- A fingertip pushes this knob to slide the filling shutter of a spice mill. Take the shutter's seat as z = 0.
- Shutter: 0.5 mm sheet, 3 mm hole, level seat 5.4 mm across; the space beneath is free for 2 mm.
- The knob stands up through a curved slot in the lid, 8 mm wide with round ends. The lid's outer face is about 1.8 mm above the seat.
- The slot's ends stop the knob; its sides should not rub.
- A crank sweeps over at z = 7.8 and must clear by 1 mm or more.
- Push: 3 N in use, 5 N at most, often with oily fingers.
- Its lower end meets peppercorns. Antique brass look.
- Joined to the shutter on a small hand press; 100,000 a year.

The knob is turned from C260 brass bar, which matches the look, is almost free of lead and takes riveting.

It is 5 mm across, so it has 1.5 mm on each side in the slot and touches only at the ends. At 5.8 mm tall it stands about 4 mm proud of the lid for the fingertip and still passes 2 mm under the crank.

The top edge has a 0.4 mm chamfer cut with 36 small notches, for grip with oily fingers. The sides stay smooth where they meet the ends of the slot.

Below, a 2.9 mm tail goes through the 3 mm hole and is riveted to a head 4 mm across and 0.6 mm high. The knob's own underside is the shoulder that the press works against, so no separate fastener is needed.

The model, in FreeCAD:

```python
"""Shutter knob."""

import FreeCAD as App
import Part
from FreeCAD import Vector

SHUTTER_T = 0.5
SHUTTER_KNOB_D, SHUTTER_KNOB_H, KNURL_H, KNURL_DEPTH, KNURL_TEETH = 5, 5.8, 0.4, 0.15, 36
RIVET_D = 2.9
RIVET_HEAD_D = 4
RIVET_HEAD_H = 0.6
peened = True

r = SHUTTER_KNOB_D / 2
knob = Part.makeCylinder(r, SHUTTER_KNOB_H - KNURL_H).fuse(
    Part.makeCone(r, r - KNURL_H, KNURL_H, Vector(0, 0, SHUTTER_KNOB_H - KNURL_H))
)

along = Vector(-1, 0, 1).normalize()
across = Vector(1, 0, 1).normalize() * KNURL_DEPTH
side = Vector(0, KNURL_DEPTH, 0)
start = Vector(r, 0, SHUTTER_KNOB_H - KNURL_H) - along * (2 * KNURL_H)
profile = Part.makePolygon([start + side, start + across, start - side, start - across, start + side])
notch = Part.Face(profile).extrude(along * (4 * KNURL_H))
knob = knob.cut(
    [notch.rotated(Vector(0, 0, 0), Vector(0, 0, 1), i * 360 / KNURL_TEETH) for i in range(KNURL_TEETH)]
)

rivet_h = SHUTTER_T + (0 if peened else RIVET_HEAD_H * (RIVET_HEAD_D / RIVET_D) ** 2)
knob = knob.fuse(Part.makeCylinder(RIVET_D / 2, rivet_h, Vector(0, 0, -rivet_h)))
if peened:
    knob = knob.fuse(
        Part.makeCylinder(RIVET_HEAD_D / 2, RIVET_HEAD_H, Vector(0, 0, -SHUTTER_T - RIVET_HEAD_H))
    )

result = knob.removeSplitter()
Part.show(result)
```
